Design a cover for the bare end of a small brushed motor in a classroom robot. It keeps fingers and metal scraps off the terminals, and takes the pull of the leads before it reaches the solder. Distances run along the motor's axis from the gearbox's end face.

- 0 to 11.2 mm: the gearbox's plastic neck, 21.6 mm round with two flats 17 mm apart.
- 11.2 to 21.3 mm: the steel can, 20 mm round with flats 15.1 mm apart.
- A rear bush and two terminals stand out to 22.8 mm. The terminals are 3 mm apart, 4.9 mm off the axis toward one flat.
- Two leads, 1.1 mm over the insulation, leave straight back.
- A circuit board lies 15.5 mm from the axis, facing the round side.
- An aluminium mounting plate lies on the gearbox's side, 9.4 mm from the axis, on the terminals' side. It reaches 1.7 mm over the neck, and 7.2 mm where it is more than 6.5 mm from the axis toward the board. It goes on after the boot.
- The motor gets warm. No tools or glue to fit it. 4,000 a year.

A cover that goes on without glue and grips two different sections should be elastic. I choose EPDM, which stands a warm motor better than natural rubber, and press it over a core that draws out through the open end.

The inside follows the neck and the can but is 0.55 mm smaller all round, so the boot has to stretch by 7 to 8% across the flats and holds itself on. The wall there is 1.45 mm as moulded. Stretched over the neck it is still about 1.36 mm, so the flats' outside stands 9.86 mm from the axis. That is 0.46 mm too far for the mounting plate, which would pinch it, so on the terminals' side the flat's outside is 0.6 mm lower over the first 8 mm. The 0.85 mm of wall left there stretches to about 0.8 mm and stays 0.1 mm clear of the plate. The full 11.2 mm of neck gives it a long grip, and a 2.5 mm taper leads down to the can. The end wall is 0.9 mm thick and clears the terminals by 6.2 mm.

The leads leave through a tapered snout in line with the terminals. Their holes are 1.0 mm for 1.1 mm wire and run through 3.6 mm of rubber. That grips each lead with only about 2 N (0.2 MPa on 12 mm² of wire, at a friction of 0.8), and leads without slack would pass a harder tug on to the solder. So the end wall stands back far enough for a knot. The two leads are tied together in one knot inside, about 5 mm thick and 6 mm along them from the terminals. The straight way there is only 1.2 mm, and the slack of nearly 5 mm bows out beside the knot. The knot can't pass the holes, and the boot takes a tug up to its own grip on the motor, roughly 15 N. I ask the leads' designer for about 25 mm more length, which the knot and the slack take up, and for no bend before the snout's tip, 32.6 mm from the gearbox.

The model, in CadQuery:

```python
"""Motor boot.

The motor's axis is x. x = 0 lies on the gearbox's output shaft, the gearbox's end face at x = -26.3, and the motor points to -x.
The flats face up and down z, and the terminals lie toward -z.
"""

import cadquery as cq

SIDES = (-1, 1)  # left, right
GEARBOX_FRONT = -26.3
NECK_END, NECK_D, NECK_FLATS = -37.5, 21.6, 17
MOTOR_END, MOTOR_D, MOTOR_FLATS, MOTOR_BOSS = -47.6, 20, 15.1, 1.5
TERMINALS = [(side * 1.5, -4.9) for side in SIDES]  # from the motor's axis
BOOT_WALL, BOOT_STRETCH, BOOT_STEP = 0.9, 0.55, 2.5
BOOT_HOLE = 1
KNOT_ROOM = 6.2  # behind the terminals, for the knot in the leads
PLATE_CUT, PLATE_CUT_L = 0.6, 8  # lowers the flat under the mounting plate: deep, long
BOOT_END = MOTOR_END - MOTOR_BOSS - KNOT_ROOM
SNOUT_L, SNOUT_ROOT, SNOUT_TIP = 3.6, (14, 7.6), (7, 3.4)


def flatted(d, flats, corner):
    """A circle with two flats across y."""
    return (
        cq.Sketch()
        .circle(d / 2)
        .rect(2 * d, flats, mode="i")
        .clean()
        .vertices(">Y or <Y")
        .fillet(corner)
        .reset()
    )


def boot_body(wall):
    """The gearbox's neck and the motor with a wall round them; less than none gives the boot's room, which they stretch."""
    neck = flatted(NECK_D + 2 * wall, NECK_FLATS + 2 * wall, 3 + wall)
    can = flatted(MOTOR_D + 2 * wall, MOTOR_FLATS + 2 * wall, 3 + wall)
    sections = [
        section.moved(cq.Location((0, 0, x)))
        for x, section in (
            (GEARBOX_FRONT, neck),
            (NECK_END, neck),
            (NECK_END - BOOT_STEP, can),
            (BOOT_END - max(wall, 0), can),
        )
    ]
    return (
        cq.Workplane("YZ")
        .placeSketch(*sections)
        .loft(ruled=True)
        .faces("<X")
        .edges()
        .fillet(1.4 + wall)
    )


def boot_snout():
    """It leads the wires out and holds back the knot that takes their pull."""
    inner_edge = TERMINALS[0][1] - SNOUT_TIP[1] / 2
    sections = [
        cq.Sketch()
        .rect(tall, wide)
        .vertices()
        .fillet(0.45 * wide)
        .reset()
        .moved(cq.Location((0, z + wide / 2, x)))
        for x, (tall, wide), z in (
            (BOOT_END, SNOUT_ROOT, inner_edge - 0.4),
            (BOOT_END - SNOUT_L, SNOUT_TIP, inner_edge),
        )
    ]
    return cq.Workplane("YZ").placeSketch(*sections).loft()


def lead_holes():
    return (
        cq.Workplane("YZ")
        .workplane(offset=BOOT_END + 0.5)
        .pushPoints(TERMINALS)
        .circle(BOOT_HOLE / 2)
        .extrude(-(SNOUT_L + 0.5))
    )


# room for the mounting plate
plate_room = (
    cq.Workplane("XY")
    .box(2 * PLATE_CUT_L, NECK_D, 1, centered=(True, True, False))
    .translate((GEARBOX_FRONT, 0, PLATE_CUT - NECK_FLATS / 2 - BOOT_WALL - 1))
)

result = (
    boot_body(BOOT_WALL)
    .union(boot_snout())
    .cut(boot_body(-BOOT_STRETCH))
    .cut(lead_holes())
    .cut(plate_room)
)
```
